Most joints of a 1.65 kg walking robot turn on a servo with a horn at each end of its shaft. This part joins the two horns to the next link; 24,000 are needed a year.

Measured from the joint's axis:
- Horns: 20 mm discs, outer faces 51 mm apart, each with four pilot holes for 2 mm screws on a 14 mm circle. The part must slide over both from the side. The driven horn has a centre screw with a 5.6 mm head, which goes in through the part once that is in place.
- Servo: its nose ends 10 mm from the axis, and the lead that leaves it needs room to 17.1 mm.
- Next link: a flat face with four M2 holes on a 14 mm circle, met straight or turned by 90 degrees. At the shoulder it is another driven horn.
- Load: a stalled servo puts in 1.67 N m, all through one horn.

At 24,000 a year a progressive die pays, so the bracket is stamped from 1 mm 5052-H32 aluminium as a plain U. It is 51.2 mm wide inside, which gives 0.1 mm of play at each horn until the screws draw the ears in. Each screw of the driven horn takes 1,670 / (4 x 7) = 60 N.

The back of the web lies 23 mm from the axis. Bolt ends inside it reach in to 19 mm and clear the lead's turn at 17.1. The web repeats the horn's circle, turned 45 degrees, so one part bolts to another link either way round or to a horn, and its 6.2 mm hole passes the centre screw.

All the torque enters by one ear and twists the web, so a 5 mm lip stiffens each long edge. The lips stand outside the ears' width, and the corner reliefs leave 20.8 of 22 mm. I still estimate 185 MPa there at stall, against a yield of 193, with more at the very edge: to be tested.

The part in build123d (millimetres):

```python
"""U bracket. The back of its web lies on z = 0; the joint's axis runs along x at z = 23."""

import math
from build123d import *

SHEET = 1
BEND_R = 1
KNUCKLE = SHEET + BEND_R  # what a square bend takes from each outside size
RELIEF = 1.2
CORNER_R = 1
SCREW_HOLE = 2.2  # clears M2 and the 2 mm self-tapping screws
HORN_FACE = 25.5  # from the middle of the case to the outer face of either horn
HORN_R = 7  # four screws on the standard 14 mm horn circle
BRACKET_W = 22
FORK_PLAY = 0.1  # at each ear of a fork; the screws draw it in
HORN_FORK = HORN_FACE + FORK_PLAY
LIP = 5
CENTRE_HOLE = 8
WEB_HOLE = 6.2  # clears the head of a horn screw
EAR = 23  # from the back of a U bracket to its axis
WEB_BOLT = HORN_R * math.sqrt(0.5)  # the horn circle, turned 45 degrees
WEB_BOLTS = [(x, y) for x in (-WEB_BOLT, WEB_BOLT) for y in (-WEB_BOLT, WEB_BOLT)]


def edge_of(face, at, toward):
    """Where a bend leaves a flat: a plane on the flat with its origin at `at` and y pointing off the edge."""
    x, y = toward
    return Plane(face.from_local_coords((*at, 0)), face.x_dir * y - face.y_dir * x, face.z_dir)


def fold(edge, angle, *spans):
    """Adds a bend along each span of the edge, upward if the angle is positive, and gives the plane of the flange beyond."""
    centre = edge.from_local_coords((0, 0, KNUCKLE if angle > 0 else -BEND_R))
    axis = Axis(centre, edge.x_dir * math.copysign(1, angle))
    for start, end in spans:
        section = Face(Wire.make_polygon([edge.from_local_coords(p) for p in ((start, 0, 0), (end, 0, 0), (end, 0, SHEET), (start, 0, SHEET))]))
        revolve(section, axis, abs(angle))
    turn = Axis((0, 0, 0), axis.direction)
    return Plane(centre + (edge.origin - centre).rotate(turn, abs(angle)), edge.x_dir, edge.z_dir.rotate(turn, abs(angle)))


def outline(*corners, mode=Mode.ADD):
    """Adds a polygon to the sketch; a third number rounds that corner."""
    face = Face(Wire.make_polygon([c[:2] for c in corners]))
    for x, y, radius in (c for c in corners if len(c) > 2):
        face = face.fillet_2d(radius, [face.vertices().sort_by_distance((x, y, 0))[0]])
    add(face if face.normal_at().Z > 0 else -face, mode=mode)


def mirrored(half):
    """The corners of one half, followed by those of the other."""
    return [*half, *[(-x, *rest) for x, *rest in reversed(half) if x]]


def holes(places, d=SCREW_HOLE):
    with Locations(*places):
        Circle(d / 2, mode=Mode.SUBTRACT)


half = HORN_FORK
reach = EAR
bolted_at = 0
high = LIP

# The corners are open, with round-ended reliefs; so that these take only 0.6 from each edge of the web, the lips are bent up outside the ears' width
x, y = half - BEND_R, BRACKET_W / 2
lip = x - RELIEF
with BuildPart() as bracket:
    with BuildSketch():
        Rectangle(2 * x, BRACKET_W)
        with GridLocations(2 * x - RELIEF, BRACKET_W, 2, 2):
            Circle(RELIEF / 2, mode=Mode.SUBTRACT)
        holes([(bolted_at, 0)], WEB_HOLE)
        holes([(bolted_at + a, b) for a, b in WEB_BOLTS])
    extrude(amount=SHEET)
    for s in (1, -1):
        with BuildSketch(fold(edge_of(Plane.XY, (s * x, 0), (s, 0)), 90, (-BRACKET_W / 2, BRACKET_W / 2))):
            Rectangle(BRACKET_W, reach - KNUCKLE, align=(Align.CENTER, Align.MIN))
            with Locations((0, reach - KNUCKLE)):
                Circle(BRACKET_W / 2)
                Circle(CENTRE_HOLE / 2, mode=Mode.SUBTRACT)
                with PolarLocations(HORN_R, 4):
                    Circle(SCREW_HOLE / 2, mode=Mode.SUBTRACT)
        extrude(amount=SHEET)
        with BuildSketch(fold(edge_of(Plane.XY, (0, s * y), (0, s)), 90, (-lip, lip))):
            outline(*mirrored([(lip, 0), (lip, high - KNUCKLE, CORNER_R)]))
        extrude(amount=SHEET)

result = bracket.part
```
